Spilled culture must not run into the base of a rocking machine through two openings in its plastic roof. Each opening measures 48.5 × 132 mm with 5 mm corners, in a 4 mm wall that arches along the opening's length with a radius of 850 mm. A block 39.5 mm wide swings 14° either way in the middle of the opening; its edge runs 62 mm from an axis 24 mm above the crown. Whatever lines the opening may rise no more than 5 mm above the roof, or the finger gap to the platform becomes too small. It carries no load, is wiped with disinfectant, and is needed 800 times a year.

This is a dam around a hole in a curved roof. I sinter it from PA12 powder: the rim follows the 850 mm arch exactly, and 800 small pieces a year need no mould.

The rim stands 3 mm above the roof, so a spill runs round it. It laps 2 mm over the roof outside the opening, which hides the routed edge and gives the glue a flat land. A 2.2 mm liner reaches 6 mm down from the outer surface, 2 mm past the roof's wall, so drops fall clear of it. A gap of 0.3 mm lets the liner enter a routed opening.

Inside, 43.5 × 127 mm stays free. The swinging block has 2 mm on each flank and more than 5 mm at its round edge. That edge is concentric with the axis, so the gap doesn't change as it rocks.

The part in build123d (millimetres):

```python
"""Support collar, drawn where the right one sits: origin on the bench under the machine's middle, Z up.
The opening's middle is at x = 144.75, y = 0, its length runs along Y, and the roof's crown is at z = 128."""

from build123d import *

FLOOR_Z = 8
COVER = dict(x=202, y=280, z=FLOOR_Z, lean=14, side_lean=2, crown=128, roof_r=850, brow_r=36, chamfer=24, edge_r=10)
COVER_WALL, GAP = 4, 0.3  # gap round what is let into it
SUPPORT_SLOT = dict(x0=120.5, x1=169, y=66, r=5, lap=2)
COLLAR = dict(y=62, margin=5, wall=2.5, lap=3, high=3, r=6, guard=48)


def top(z):
    return Plane.XY.offset(z)


def slot_outline(grow=0.0):
    s = SUPPORT_SLOT
    with BuildSketch() as sketch:
        with Locations(((s["x0"] + s["x1"]) / 2, 0)):
            RectangleRounded(s["x1"] - s["x0"] + 2 * grow, 2 * (s["y"] + grow), s["r"] + grow)
    return sketch.sketch


def roof_band(plan, z0, z1):
    """What stands over a sketch between two heights above the cover's roof."""
    with BuildPart() as band:
        with BuildSketch(top(COVER["crown"] - 20)):
            add(plan)
        extrude(amount=30)
        with BuildSketch(Plane.YZ):
            with Locations((0, COVER["crown"] - COVER["roof_r"])):
                Circle(COVER["roof_r"] + z1)
                Circle(COVER["roof_r"] + z0, mode=Mode.SUBTRACT)
        extrude(amount=COVER["x"], both=True, mode=Mode.INTERSECT)
    return band.part


outline = slot_outline
lap = SUPPORT_SLOT["lap"]

with BuildPart() as collar:
    add(roof_band(outline(-GAP) - outline(-COLLAR["wall"]), -COVER_WALL - 2, 0))
    add(roof_band(outline(lap) - outline(-COLLAR["wall"]), 0, COLLAR["high"]))

result = collar.part
```
